One small pinion has to serve two places in a toy's drive, so we need 400,000 a year.

On the motor it sits on a plain 2 mm steel shaft, turns at 8,000 rpm with 1 mN m, and drives a face gear of 32 teeth. On an upright 2 mm shaft, knurled at the seat, it turns at 667 rpm with 12 mN m and drives a face gear of 20 teeth. Both gears are PA6, module 0.5, with axes square to the pinion's. Measured from the big gear's axis, its teeth span 7.7 to 9 mm; on the small gear they span 4.7 to 5.75. The ratios must be 4 and 2.5. The pinion must not slip on either shaft, and nobody will grease it again after assembly.

The ratios give 8 teeth in both places: 32 / 4 and 20 / 2.5. At module 0.5 the pitch circle is only 4 mm across, on a 2 mm shaft, so the wall under the teeth is the problem. With standard teeth it would be 0.4 mm. Shifting the profile outward by 0.4 of a module raises it to 0.6 mm and also strengthens the tooth roots. The tips are trimmed slightly and stand 5.2 mm across.

Acetal runs dry against PA6 and is cheap to mould at this number; cut brass would cost more per piece.

The bore is 1.94 mm, so it grips the motor's plain shaft with 0.06 mm of interference; on the other shaft, where the torque is twelve times as high, the knurl bites as well. One end has a lead-in for pressing. A length of 4 mm gives the press fit its hold and covers both rings of teeth with room for error.

The model, in build123d:

```python
"""Pinion."""

import math
from build123d import *

DRAFT = 1
LEAD_IN = 0.3
PRESSURE, BACKLASH, SHIFT, TIP_RELIEF = math.radians(20), 0.16, 0.4, 0.2
FINE = 0.5
MOTOR_STAGE = (8, 32)
PINION_BORE = 1.94
CUT = Mode.SUBTRACT
SKETCH_PLANES = {"x": Plane.YZ, "y": Plane.XZ, "z": Plane.XY}


def plane(axis, at):
    """The sketch plane across an axis: (y, z) on x, (x, z) on y, (x, y) on z."""
    return SKETCH_PLANES[axis].offset(-at if axis == "y" else at)


def contour(corners):
    """A closed wire through corners (u, v), or (u, v, radius) where rounded."""
    runs = []
    for before, here, after in zip(corners[-1:] + corners[:-1], corners, corners[1:] + corners[:1]):
        p = Vector(*here[:2])
        if len(here) < 3 or not here[2]:
            runs.append([p])
            continue
        a, b = (Vector(*before[:2]) - p).normalized(), (Vector(*after[:2]) - p).normalized()
        half = math.acos(a.dot(b)) / 2
        leg, crown = here[2] / math.tan(half), here[2] / math.sin(half) - here[2]
        runs.append([p + a * leg, p + (a + b).normalized() * crown, p + b * leg])
    edges = []
    for run, following in zip(runs, runs[1:] + runs[:1]):
        if len(run) == 3:
            edges.append(Edge.make_three_point_arc(*run))
        if (run[-1] - following[0]).length > 1e-6:
            edges.append(Edge.make_line(run[-1], following[0]))
    return Wire(edges)


def polar(centre, radius, angle):
    return centre[0] + radius * math.cos(math.radians(angle)), centre[1] + radius * math.sin(math.radians(angle))


def prism(axis, outline, start, end, taper=DRAFT):
    """An extrusion that has the outline at start and narrows by the taper toward end."""
    base = plane(axis, start)
    way = Vector(*(float(axis == name) for name in "xyz")) * math.copysign(1, end - start)
    solid = Solid.extrude(base * Face(outline if isinstance(outline, Wire) else contour(outline)), way * abs(end - start))
    if not taper:
        return solid
    return solid.draft([f for f in solid.faces() if abs(f.normal_at().dot(way)) < 0.5], Plane(base.origin, z_dir=way), taper)


def turned(axis, centre, profile):
    """A revolve of (radius, place along the axis[, rounding]) about an axis through centre."""
    way = Vector(*(float(axis == name) for name in "xyz"))
    base = plane(axis, 0)
    origin = base.from_local_coords(centre)
    return Solid.revolve(Plane(origin, base.x_dir, base.x_dir.cross(way)) * Face(contour(profile)), 360, Axis(origin, way))


def both(*solids):
    """Features on the left side, with their mirror images on the right."""
    return [*solids, *(s.mirror(Plane.YZ) for s in solids)]


def pad(axis, outline, start, end, taper=DRAFT, mode=Mode.ADD, mirrored=False):
    solid = prism(axis, outline, start, end, taper)
    add(both(solid) if mirrored else solid, mode=mode)


def seat_bore(axis, centres, d, mouth, end):
    """Straight pin holes with a lead-in."""
    way, r = math.copysign(1, end - mouth), d / 2
    add([turned(axis, centre, [(0, mouth), (r + LEAD_IN, mouth), (r, mouth + way * LEAD_IN), (r, end), (0, end)]) for centre in centres], mode=CUT)


def teeth(module, count, phase=0, shift=0):
    """The outline of an involute gear of 20 degrees, with one tooth pointing along the phase."""
    pitch = module * count / 2
    base, tip, root = pitch * math.cos(PRESSURE), pitch + module * (1 + shift - (shift > 0) * TIP_RELIEF), pitch - module * (1.25 - shift)
    involute = lambda angle: math.tan(angle) - angle
    thick = module * (math.pi / 2 + 2 * shift * math.tan(PRESSURE)) - BACKLASH / 2
    half = lambda r: math.degrees(thick / (2 * pitch) + involute(PRESSURE) - involute(math.acos(min(base / r, 1))))
    flank, edges = [root, (max(base, root) + tip) / 2, tip], []
    for k in range(count):
        middle = phase + 360 * k / count
        rising = [polar((0, 0), r, middle - half(r)) for r in flank]
        falling = [polar((0, 0), r, middle + half(r)) for r in reversed(flank)]
        edges += [Edge.make_three_point_arc(*rising), Edge.make_line(rising[-1], falling[0]), Edge.make_three_point_arc(*falling),
                  Edge.make_line(falling[-1], polar((0, 0), root, middle + 360 / count - half(root)))]
    return Wire(edges)


with BuildPart() as pinion:
    pad("z", teeth(FINE, MOTOR_STAGE[0], 0, SHIFT), 0, 4, 0)
    seat_bore("z", [(0, 0)], PINION_BORE, 4, 0)

result = pinion.part
```
